- Ends both strokes of a hand piston pump. It sits for good on top of a fixed polypropylene tube, inside a moving grip sleeve.
- Datum: the tube's top end, Z upward.
- Tube: 21 mm outside, about 18.2 mm inside at the end.
- Downstroke: a flat collar, 17 mm across, must land at Z 2.5.
- Upstroke: a slider on one side of the sleeve must land at Z -8.2. Its end face is 15.4 mm wide and covers 11.8 to 13.2 mm from the axis.
- Teeth inside the sleeve pass 14.3 mm from the axis.
- The piston, 13 mm across, moves through the middle. At assembly its 13.6 mm seal lip must pass from above without damage.
- Either stop must stand 100 N.
- Dry side, with acid vapour; 15 to 40 °C.
- Number a year: 3,000.

One cap-shaped moulding gives both stops, so on the fixed side the distance between the stops depends on one part's height: 10.7 mm between its two faces. I mould it in polypropylene, the tube's own material, so it can be welded on.

The tube's end meets the socket's floor, so a downward shove goes straight into the tube. The collar bears on a ring from 14.8 to 17 mm across: 100 / 55 mm² = 1.8 MPa. An upward pull loads the weld. The socket is 8.2 mm deep and offers 540 mm², or 0.2 MPa if all of it fuses. The slider pushes on one side only, about 12.4 mm off the axis, and this adds 100 × 12.4 / (π × 10.5² × 8.2) = 0.4 MPa there. The peak of 0.6 MPa is still low for polypropylene.

The slider strikes a flange 27.4 mm across and 2.5 mm thick. It touches about 15 mm², which makes 6.5 MPa. A wider flange would bear better, but only 0.6 mm is left to the sleeve's teeth.

The hole is 13.8 mm, so the seal's lip has 0.1 mm a side. A 1.5 mm deep lead-in, opening to 14.8 mm, centres it. The mould's upper pin forms the whole hole, so the two mould halves meet at its lower edge. Flash there would score the lip, so after moulding a countersink cuts this edge back by 0.3 mm and takes the flash with it. This leaves 0.7 mm of plain hole. The cut must be smooth, and the hole must let a 13.7 mm plug gauge through, before the ring is welded on, as the edge is hard to reach inside the tube.

The model, in CadQuery:

```python
"""Stop ring. Z 0 is the flange's underside, 8.2 mm below the tube's top end; Z is upward."""

import cadquery as cq

WALL = 2
PLAY = 0.3
BORE = 13.5
SUPPORT_D, STOP_RING_D, STOP_RING_H, STOP_RING_SOCKET = 21, 27.4, 10.7, 8.2

r, socket, bore = STOP_RING_D / 2, SUPPORT_D / 2, (BORE + PLAY) / 2

# welded on the support tube inside the sleeve; the lead-in passes the seal's lip
result = (
    cq.Workplane("XZ")
    .polyline([
        (socket + 0.08, 0),
        (r, 0),
        (r, 2.5),
        (socket + WALL, 2.5),
        (socket + WALL - 0.15, STOP_RING_H),
        (bore + 0.5, STOP_RING_H),
        (bore, STOP_RING_H - 1.5),
        (bore, STOP_RING_SOCKET + 0.3),  # countersunk after moulding, to take off the flash
        (bore + 0.3, STOP_RING_SOCKET),
        (socket, STOP_RING_SOCKET),
    ])
    .close()
    .revolve(360, (0, 0, 0), (0, 1, 0))
)
```
